- Closes the lower front of a cart, and carries an obstacle sensor.
- x from the cart's middle, z from the ground, y rearward from this part's front face.
- Side skins: inner faces 363 apart, lower front corners rounded to R40, lower edge at z = 112.
- Panel above: overlaps in front, lower edge z = 273. The side skins turn inward from z = 278 up.
- Floor plate: front edge y = 46, underside z = 113.5.
- Fixing: M4 nuts behind it at x = ±170, z = 220 and 266.
- Sensor: two M4 screws from the front at x = −143 and −95, z = 243. Its 4 mm lead goes in near x = −52, z = 236.
- Takes shoes and door sills. Must come off for access to the floor.
- 60 a year.

This is a skin that must shrug off kicks and look like the panels beside it, so it is 1.5 mm DC01, laser cut, rolled and powder coated.

It is a single curve: a flat front, an R40 roll that follows the side skins' corners, and a lip that runs back to y = 60. The lip passes 14 mm under the floor plate, so a knock from below is taken by the plate. The top edge is at z = 276. There it tucks 3 mm behind the panel above and stays 2 mm below the turned-in side skins.

The apron is 361 wide, which leaves 1 mm at each side in the room of 363 between the side skins. At the full 363 it would jam or not go in: the powder coat on the four faces takes about 0.3 mm, and a welded cart can come out 1 mm narrow. Of the 2 mm, 0.7 is still free then.

Four 5 mm holes take the M4 screws, with 1 mm of play to line it up. The sensor is screwed from the front, where no hand can hold a nut behind, so its two holes are 5.4 mm for pressed-in nuts. A 9 mm hole takes a grommet for the lead.

The model, in CadQuery:

```python
"""Front apron. Its front face lies at y = 2 here, so each y is 2 more than in the brief."""

import cadquery as cq

CLINCH_HOLE = 5.4
HALF_WIDTH = 183
SKIRT_Z = 112
SHEET = 1.5
INNER = HALF_WIDTH - SHEET
BODY_Y = 2
APRON_R = 40
APRON_TOP = 276
APRON_GAP = 1  # at each side, for the powder coat and the welded cart's tolerance
FLOOR_Y = 48
APRON_SCREW_X, APRON_SCREW_Z, APRON_SCREW_PITCH = 170, 243, 46
SENSOR_AT, SENSOR_SCREWS, SENSOR_HOLE = (-119, 243), (-24, 24), (-52, 236)
SENSOR_HOLE_D = 9


def front(y):
    """The face at y that looks along -y, with x and z as its coordinates."""
    return cq.Plane.named("XZ", origin=(0, y, 0))


APRON_SCREWS = [(k * APRON_SCREW_X, APRON_SCREW_Z + j * APRON_SCREW_PITCH / 2) for k in (-1, 1) for j in (-1, 1)]


def make_apron(with_sensor):
    apron = (
        cq.Workplane("YZ")
        .moveTo(BODY_Y, APRON_TOP)
        .lineTo(BODY_Y, SKIRT_Z + APRON_R)
        .tangentArcPoint((BODY_Y + APRON_R, SKIRT_Z), relative=False)
        .lineTo(FLOOR_Y + 14, SKIRT_Z)
        .lineTo(FLOOR_Y + 14, SKIRT_Z + SHEET)
        .lineTo(BODY_Y + APRON_R, SKIRT_Z + SHEET)
        .tangentArcPoint((BODY_Y + SHEET, SKIRT_Z + APRON_R), relative=False)
        .lineTo(BODY_Y + SHEET, APRON_TOP)
        .close()
        .extrude(INNER - APRON_GAP, both=True)
    )
    apron = apron.copyWorkplane(cq.Workplane(front(BODY_Y))).pushPoints(APRON_SCREWS).hole(5)
    if with_sensor:
        apron = (
            apron.copyWorkplane(cq.Workplane(front(BODY_Y)))
            .pushPoints([(SENSOR_AT[0] + x, SENSOR_AT[1]) for x in SENSOR_SCREWS])
            .hole(CLINCH_HOLE)
            .copyWorkplane(cq.Workplane(front(BODY_Y)))
            .pushPoints([SENSOR_HOLE])
            .hole(SENSOR_HOLE_D)
        )
    return apron


result = make_apron(True)
```
